A motor in a haptic device turns an arm's sector through two steel ropes, and this part drives the ropes at a reduction of about 15. All distances run along the motor's shaft from its face. The shaft is 4 mm, ends at 22.5 mm and has a 0.5 mm deep flat over its last 6 mm; a pilot stands 1.5 mm proud of the face. The sector's rim, of 60 mm radius, occupies 5.5 to 15.5 mm, with its axis 64.4 mm away, and turns 135°. The ropes are 0.5 mm thick, end in 1.6 mm swaged balls and may not be bent tighter than 15 diameters where they move or carry the load. They pull up to 36 N, reversing all day, and must never slip. We need 450 a year.

Fifteen rope diameters set the drum at 7.5 mm on the groove's floor, and the ratio follows: 120.5 / 8 = 15.06. It is turned from 303 stainless, with bore, drum and groove cut in one chucking so that they run true.

The sector's travel takes 135 x 15.06 / 360 = 5.6 turns. A groove of 11 turns at 0.6 mm pitch holds these, two turns between the ropes, and the turns that never unwind. The crests stand 64.4 - 60 - 3.93 = 0.47 mm from the rim, less than a rope's thickness, so no turn can climb out.

Each ball sits in a 1.7 mm radial pocket against the shaft, and its rope leaves by a 0.6 mm slit. With about two dead turns before it, the ball carries little. The rope bends tighter than 15 diameters on the 7.3 mm plain drum beyond the groove and at the slit's mouth, but there it doesn't move, and the (11 - 5.6 - 2) / 2 = 1.7 dead turns in the groove have taken most of the load: at a friction of 0.2 they leave 36 / e^(0.2 x 2π x 1.7) = 4 N.

The 8.4 mm hub for the M2.5 set screw starts at 17 mm, 1.5 mm past the rim.

CAD program (CadQuery, mm):

```python
"""Capstan. Each ball lies in a radial pocket, on the motor's shaft; its rope leaves by a slit across the pocket.
The motor's face is at z = 10.5, and its shaft points toward -z."""

import math
import cadquery as cq

MOTOR_SHAFT_D = 4
CAPSTAN_D, CAPSTAN_T, CAPSTAN_HUB_D, CAPSTAN_HUB_END, CAPSTAN_SCREW_T = 7.5, (-13, 7.4), 8.4, -6.5, -9.5  # its diameter is the groove's floor; the arm's rim passes beside the hub
GROOVE_T, GROOVE_DEPTH, GROOVE_FLOOR, GROOVE_ANGLE = (-2.3, 4.3), 0.18, 0.3, 60  # the rope lies on the floor between flanks that just clear it, as in a round groove
ROPE_PITCH = 0.6
BALL_POCKET = 1.7
POCKET_STEP = 1.3
ROPE_SLIT = (0.6, 2.55)


def section(*points):
    """A half section (radius, z), to be revolved about Z."""
    return cq.Workplane("XZ").polyline(points).close()


def capstan_section():
    """The groove runs out onto the plain drum at both ends."""
    crest, plain, hub, bore = CAPSTAN_D / 2 + GROOVE_DEPTH, CAPSTAN_D / 2 - 0.1, CAPSTAN_HUB_D / 2, MOTOR_SHAFT_D / 2 + 0.005
    (far, close), (low, high) = CAPSTAN_T, GROOVE_T
    return [(bore, far), (hub - 0.4, far), (hub, far + 0.4), (hub, CAPSTAN_HUB_END), (plain, CAPSTAN_HUB_END), (plain, low), (crest, low), (crest, high), (plain, high), (plain, close - 0.4), (plain - 0.4, close), (bore, close)]


def groove_turn():
    """One turn of the rope's groove, from z = 0."""
    r, rise, floor = CAPSTAN_D / 2, GROOVE_DEPTH + 0.03, GROOVE_FLOOR / 2
    mouth = floor + rise * math.tan(math.radians(GROOVE_ANGLE / 2))
    helix = cq.Wire.makeHelix(ROPE_PITCH, ROPE_PITCH, r)
    return section((r, -floor), (r + rise, -mouth), (r + rise, mouth), (r, floor)).sweep(helix, isFrenet=True)


def ball_pockets():
    """For each of the two ropes' balls: the side of the drum, and the place along it."""
    return [(1, GROOVE_T[1] + POCKET_STEP), (-1, GROOVE_T[0] - POCKET_STEP)]


turn = groove_turn().rotate((0, 0, 0), (0, 0, 1), 90)
capstan = section(*capstan_section()).revolve(360, (0, 0, 0), (0, 1, 0))
for n in range(-1, round((GROOVE_T[1] - GROOVE_T[0]) / ROPE_PITCH) + 1):
    capstan = capstan.cut(turn.translate((0, 0, GROOVE_T[0] + n * ROPE_PITCH)))
capstan = capstan.cut(cq.Workplane("YZ", origin=(0, 0, CAPSTAN_SCREW_T)).circle(2.5 / 2).extrude(CAPSTAN_D))
for side, t in ball_pockets():
    pocket = cq.Workplane("YZ", origin=(0, 0, t)).circle(BALL_POCKET / 2).extrude(side * CAPSTAN_D)
    slit = cq.Workplane("YZ", origin=(side * ROPE_SLIT[1], 0, t)).rect(CAPSTAN_D, ROPE_SLIT[0]).extrude(side * CAPSTAN_D)
    capstan = capstan.cut(pocket).cut(slit)

result = capstan
```
